A walking robot of about 29 kg, which may carry 20 kg more, needs something between its metal foot and a laboratory floor.

- The foot plate is flat below, 62 x 188 mm with 15 mm corner radii. It runs from 103 mm in front of the ankle to 85 mm behind.
- Six M4 countersunk screws are driven up through it: at 24 mm to each side, 58 and 28 mm in front of the ankle, and at 9 mm to each side, 79 mm behind. They must stay within reach of a hex key.
- The floor lies 8 mm below the plate.
- It must grip a smooth dry floor, soften each step and keep metal edges off it.
- One shape for both feet, 100 a year.

Natural rubber grips a dry floor well and gives under a step. The sole is flat, so a laser cuts it from 8 mm sheet and no mould is needed. It is bonded to the plate.

The outline stands 1 mm out all round, 64 x 190 mm, so a foot that lands on its edge or brushes a step touches with rubber first. With 49 kg on one foot the mean pressure is only 480 / (64 x 190) = 0.04 MPa. The sheet stays plain, without tread.

Six 8 mm holes lie under the screws. A hex key reaches them with the sole in place, and the 9 mm heads squeeze through the rubber, so the foot can be taken apart without peeling it off. The pattern is the same left and right, and one shape serves both feet.

CAD program (CadQuery, mm):

```python
"""Sole."""

import cadquery as cq

HEEL_BOLTS = [(-9, 79), (9, 79)]
FOOT_TOE = -103
FOOT_HEEL = 85
FOOT_W = 31
FOOT_CORNER = 15
SOLE_T = 8
SOLE_LIP, SOLE_HOLE = 1, 8
FOOT_BOLTS = [(x, y) for x in (-24, 24) for y in (-58, -28)]

sole = (
    cq.Workplane("XY")
    .center(0, (FOOT_TOE + FOOT_HEEL) / 2)
    .rect(2 * (FOOT_W + SOLE_LIP), FOOT_HEEL - FOOT_TOE + 2 * SOLE_LIP)
    .extrude(SOLE_T)
    .edges("|Z")
    .fillet(FOOT_CORNER + SOLE_LIP)
    .faces(">Z")
    .workplane(origin=(0, 0, SOLE_T))
    .pushPoints(FOOT_BOLTS + HEEL_BOLTS)
    .hole(SOLE_HOLE)
)

result = sole
```
